Cover for the top of a small air control box on a glue dispenser. It keeps dust and dropped parts off the valves, and comes off for service with the box in place.

Datum: bottom middle of the box's front, x toward the column, y rearward, z up.
- Box walls are 1.5 mm sheet with their top edge at z 178.5: left wall outside at x −28.5, front at y 0, rear outside at y 150. The side toward the column is open.
- A bracket wall beside the column has its inner face at x 37.
- Left wall: 3.4 mm hole at y 13.5, z 173.5, for a screw from outside.
- Rear wall: captive M3 nut at x 0, z 173.5.
- No load beyond a hand resting on it.

Quantity: 300 a year.

Two screws hold the lid, so two of its four flanges are skirts deep enough for them: 14 mm, reaching down to z 168, with the holes at 173.5. The left skirt goes inside the box wall and has a clinched nut, so its screw is driven from outside. The rear skirt lies on the outside of the rear wall, and its screw enters the nut there.

The other two flanges are 8 mm lips. The front one hangs 2.5 mm ahead of the panel and covers the seam, reaching 4.5 mm below the wall's edge. The one toward the column stiffens the free edge. It stands at x 35, which leaves a slit of 2 mm to the bracket's wall, and 1.25 mm at the ends of the front and rear flanges. With the edge at x 30.5 the slit would be 6.5 mm, and M3 screws, whose heads are 5.5 mm, would fall through it into the box. The narrow slit stops the screws but not the dust, so a soft foam strip 3 mm thick is stuck along the outside of this lip, where it presses against the bracket's wall. The strip is 5 mm wide, to suit the flat of the lip below its bend, and 150 mm long, so that it reaches 5 mm past each end of the lip and covers the slit there too.

The lid is 62 x 155.5 mm, and 63.5 mm wide across its front and rear flanges, which stand out 0.75 mm at each end. It is laser-cut from 1.5 mm 5052-H32 and folded on the brake. The two side flanges are 16 mm shorter than the lid, which keeps them clear of the corner bends. That leaves a notch of 3 x 3.5 mm in the top at each corner, which is filled with sealant against dust. The sealant is free of silicone, which would spoil glued joints. The model below is the bare sheet, and lacks the foam strip and the sealant.

The part in CadQuery (millimetres):

```python
"""Air box lid."""

import cadquery as cq

CLEARANCE = {3: 3.4, 4: 4.5, 5: 5.5, 6: 6.6}
CLINCH_HOLE = 4.2  # self-clinching nuts and standoffs M3
BOX_T = 1.5
BOX_W = 57
BOX_D = 150
BOX_H = 182
LID_OVERHANG, LID_LIP, LID_SKIRT, LID_SCREW_Y, LID_SCREW_Z = 4, 8, 14, 13.5, 173.5
BRACKET_X, LID_SLIT = 37, 2  # the bracket's wall, and the slit before it, which a foam strip on the lip closes

LID_X, LID_Y = (BOX_T - BOX_W / 2, BRACKET_X - LID_SLIT), (-LID_OVERHANG, BOX_D + BOX_T)
LID_W = LID_X[1] - LID_X[0]
LID_D = LID_Y[1] - LID_Y[0]
LID_CENTER = (sum(LID_X) / 2, sum(LID_Y) / 2)
LID_SIDE_SCREW = (-BOX_W / 2, LID_SCREW_Y, LID_SCREW_Z)
LID_REAR_SCREW = (0, BOX_D + BOX_T, LID_SCREW_Z)


def flange(side, length, height, t=BOX_T):
    """A flange bent down at the lid's (x, y) side, at a radius of t."""
    i, j = side
    origin = (LID_CENTER[0] + i * LID_W / 2, LID_CENTER[1] + j * LID_D / 2, BOX_H)
    edge = cq.Plane(origin=origin, xDir=(i, j, 0), normal=(-j, i, 0))
    return (
        cq.Workplane(edge)
        .moveTo(-3 * t, 0)
        .lineTo(-2 * t, 0)
        .tangentArcPoint((0, 2 * t), relative=False)
        .lineTo(0, height)
        .lineTo(-t, height)
        .lineTo(-t, 2 * t)
        .tangentArcPoint((-2 * t, t), relative=False)
        .lineTo(-3 * t, t)
        .close()
        .extrude(length / 2, both=True)
    )


def make_air_box_lid():
    """Its front lip and rear skirt reach over the box's walls; its left skirt goes inside."""
    side_hole = cq.Workplane("YZ", origin=LID_SIDE_SCREW).circle(CLINCH_HOLE / 2).extrude(2 * BOX_T)
    rear_hole = cq.Workplane("XZ", origin=LID_REAR_SCREW).circle(CLEARANCE[3] / 2).extrude(BOX_T)
    return (
        cq.Workplane("XY", origin=(*LID_CENTER, BOX_H - BOX_T))
        .box(LID_W - 4 * BOX_T, LID_D - 4 * BOX_T, BOX_T, centered=(True, True, False))
        .union(flange((0, -1), LID_W + 1.5, LID_LIP))
        .union(flange((0, 1), LID_W + 1.5, LID_SKIRT))
        .union(flange((1, 0), LID_D - 16, LID_LIP))
        .union(flange((-1, 0), LID_D - 16, LID_SKIRT))
        .cut(side_hole)
        .cut(rear_hole)
    )


result = make_air_box_lid()
```
